Eight conductors of an inverter, some at 230 V mains and some at up to 150 V from solar panels, with up to 24 A, meet at one row of screws on an earthed steel wall. Each pole is a brass bar 10.2 × 27 × 4 mm, its corners rounded to 2 mm, with a 3.3 hole in its middle and M4 threads 8 mm to either side, whose screws, tightened to 1.2 N m, reach up to 2.3 mm below the bar; the poles are 13 mm apart about the row's centre, and M4 screws hold the part to the wall at 60 mm to either side. Needed: an insulating carrier for these bars, 3,000 a year, with at least 6.3 mm over surfaces between poles and to the wall, no more than 25 mm high, flame retardant.

Insulation, stiffness under the screwdriver and a fire rating point to glass-filled PBT, V0, moulded in a simple open-and-shut tool with 0.5 degrees of draft.

Each bar lies 8 mm above the wall, on two side walls and a middle rib. The wells between them have a 2.5 mm floor, 5.5 mm below the bar, so the screw tips stay clear. The 8 mm also gives the surface distance to the steel.

Nine barriers, 2 mm thick, part the poles. They are 34 mm long against the bar's 27, so the way round their ends is over 8 mm. At 20 mm high they rise 8 mm above the bars, past the screw heads. They leave slots of 11 mm for the 10.2 mm bars, and so take the tightening torque over the 23 mm of a bar's straight sides: 1,200 / 23 = about 52 N.

A 3 mm peg passes through each bar and is heat-staked to a 5 mm head, which saves eight screws. The foot, 132 × 16 mm, reaches past the row to the two 4.5 mm fixing holes.

The part in CadQuery (millimetres):

```python
"""Terminal block."""

import cadquery as cq

CLEAR = {3: 3.4, 4: 4.5, 5: 5.5, 6: 6.6, 8: 8.5, 10: 11}  # clearance hole by thread
DRAFT, INSIDE_R = 0.5, 0.5  # of the mouldings
POLES = 8
POLE_PITCH = 13
POLE_LINK_T = 4
BLOCK_W, BLOCK_H, BLOCK_WALL, BLOCK_RIB = 28, 8, 2, 3.4
BLOCK_FOOT, BLOCK_FOOT_T = (132, 16), 2.5
PEG_D = 3
PEG_HEAD_D = 5
PEG_HEAD_H = 1.2
BLOCK_BARRIER_W = 34
BLOCK_BARRIER_H = 20
BLOCK_HOLES_APART = 120


def grid(centre, pitch_x, pitch_y, count_x, count_y):
    """The points of a rectangular pattern about its centre."""
    return [(centre[0] + (i - (count_x - 1) / 2) * pitch_x, centre[1] + (j - (count_y - 1) / 2) * pitch_y) for i in range(count_x) for j in range(count_y)]


POLE_XS = [x for x, _ in grid((0, 0), POLE_PITCH, 0, POLES, 1)]
staked = True

floor = (
    cq.Workplane("XY")
    .rect(POLES * POLE_PITCH, BLOCK_W - BLOCK_WALL)
    .extrude(BLOCK_FOOT_T, taper=DRAFT)
)
foot = (
    cq.Workplane("XY")
    .placeSketch(cq.Sketch().rect(*BLOCK_FOOT).vertices().fillet(3))
    .extrude(BLOCK_FOOT_T, taper=DRAFT)
)

# the links lie on both walls and on the rib between them
walls = (
    cq.Workplane("XY")
    .rarray(1, BLOCK_W - BLOCK_WALL, 1, 2)
    .rect(POLES * POLE_PITCH, BLOCK_WALL)
    .extrude(BLOCK_H, taper=DRAFT)
)
rib = (
    cq.Workplane("XY")
    .rect(POLES * POLE_PITCH, BLOCK_RIB)
    .extrude(BLOCK_H, taper=DRAFT)
)
barriers = (
    cq.Workplane("XY")
    .rarray(POLE_PITCH, 1, POLES + 1, 1)
    .rect(BLOCK_WALL, BLOCK_BARRIER_W)
    .extrude(BLOCK_BARRIER_H, taper=DRAFT)
)
block = floor.union(foot).union(walls).union(rib).union(barriers)

# inside corners: all edges between the barriers, but for the long top edges of walls and rib
reach = (POLES * POLE_PITCH + BLOCK_WALL) / 2 + 0.5
block = (
    block.edges(
        cq.selectors.BoxSelector(
            (-reach, -BLOCK_W / 2 - 1, 0.1), (reach, BLOCK_W / 2 + 1, BLOCK_H + 0.1)
        )
    )
    .filter(lambda e: e.Center().z < BLOCK_H - 0.1 or e.BoundingBox().xlen < 1)
    .fillet(INSIDE_R)
)

pegs = (
    cq.Workplane("XY", origin=(0, 0, BLOCK_H))
    .pushPoints([(x, 0) for x in POLE_XS])
    .circle(PEG_D / 2)
    .extrude(POLE_LINK_T)
)
head = PEG_HEAD_D if staked else PEG_D
heads = (
    cq.Workplane("XY", origin=(0, 0, BLOCK_H + POLE_LINK_T))
    .pushPoints([(x, 0) for x in POLE_XS])
    .circle(head / 2)
    .extrude(PEG_HEAD_H * (PEG_HEAD_D / head) ** 2, taper=DRAFT)
)

result = (
    block.union(pegs)
    .union(heads)
    .copyWorkplane(cq.Workplane("XY", origin=(0, 0, BLOCK_FOOT_T)))
    .rarray(BLOCK_HOLES_APART, 1, 2, 1)
    .hole(CLEAR[4])
)
```
